- Through this cap the operator sees whether a cable is earthed: the end of a 20 mm contact rod then stands in the socket below. The cap also closes the gas tank at this place.
- Datum: the upper end of the earthing socket, heights upwards.
- The socket has a 21 mm bore and an outside thread M40 × 1.5 from 0 to -8 mm. A shoulder of 60 mm lies at -11 mm.
- Its end face has a groove for a sealing ring of 3 mm cord. The groove is 2.3 mm deep and lies between radii of 13.6 and 17.6 mm.
- A copper bar passes 28 mm from the axis, up to -8.5 mm. Above, 90 mm are free.
- Gas pressure is 0.38 bar in service, and 2 bar for a moment if an arc burns in the tank.
- -25 to 40 °C, possibly under water.
- 9,000 a year.

The part must be clear, tough and gas-tight, so I mould it in polycarbonate. At 9,000 a year a mould pays, even with a core that unscrews from the thread. A cap that is smooth and round outside would turn with that core and stay on it, and a tool would find no hold to tighten it on its ring. So the skirt has eight upright ribs outside, from its rim up to 0 mm. At the rim they are 3 mm wide and reach out to a diameter of 48 mm; from there they taper by 1° a side, to leave the mould.

A flat underside presses the ring into its groove by 3 − 2.3 = 0.7 mm, or 23%. The skirt is 9 mm long and ends 2 mm above the socket's shoulder, so the cap seats on the sealing face and nowhere else.

The middle rises as a hollow dome, 13 mm deep inside. Its mouth is 23.2 mm wide, more than the socket's 21 mm bore, so it hides none of the bore. Walls are about 3 mm throughout, with only 1 mm more at the ribs, which lets the cap cool evenly, and the dome's sides taper so that it leaves the mould.

At 2 bar the gas lifts the cap with 0.2 × π/4 × 35.2² = 195 N. Spread over 8 mm of M40 thread, that is below 1 MPa. With 48 mm over its ribs, the cap turns 28 − 24 = 4 mm clear of the copper bar.

The model, in CadQuery:

```python
"""Sight cap."""

import cadquery as cq

CAP_THREAD = 40
CAP_THREAD_L = 8

rim = -CAP_THREAD_L - 1

# Corners (radius, z), revolved about z
profile = [
    (CAP_THREAD / 2, rim),
    (23, rim),
    (22.7, 3),
    (14.5, 3),
    (14, 16),
    (0, 16),
    (0, 13),
    (11.1, 13),
    (11.6, 0),
    (CAP_THREAD / 2, 0),
]
part = cq.Workplane("XZ").polyline(profile).close().revolve(360, (0, 0, 0), (0, 1, 0))

# Rounded edges: (edge radius, z, fillet)
for radius, z, rounding in [
    (22.7, 3, 2),
    (14.5, 3, 1),
    (14, 16, 6),
    (11.1, 13, 3),
    (CAP_THREAD / 2, 0, 0.75),
]:
    part = (
        part.edges("%CIRCLE")
        .filter(lambda e: abs(e.radius() - radius) < 0.01 and abs(e.Center().z - z) < 0.01)
        .fillet(rounding)
    )

# Ribs outside the skirt: they hold the cap while the core unscrews, and give a tool its hold
ribs = cq.Workplane("XY", origin=(0, 0, rim)).polarArray(22.5, 0, 360, 8).rect(3, 3).extrude(-rim, taper=1)
part = part.union(ribs)

result = part
```
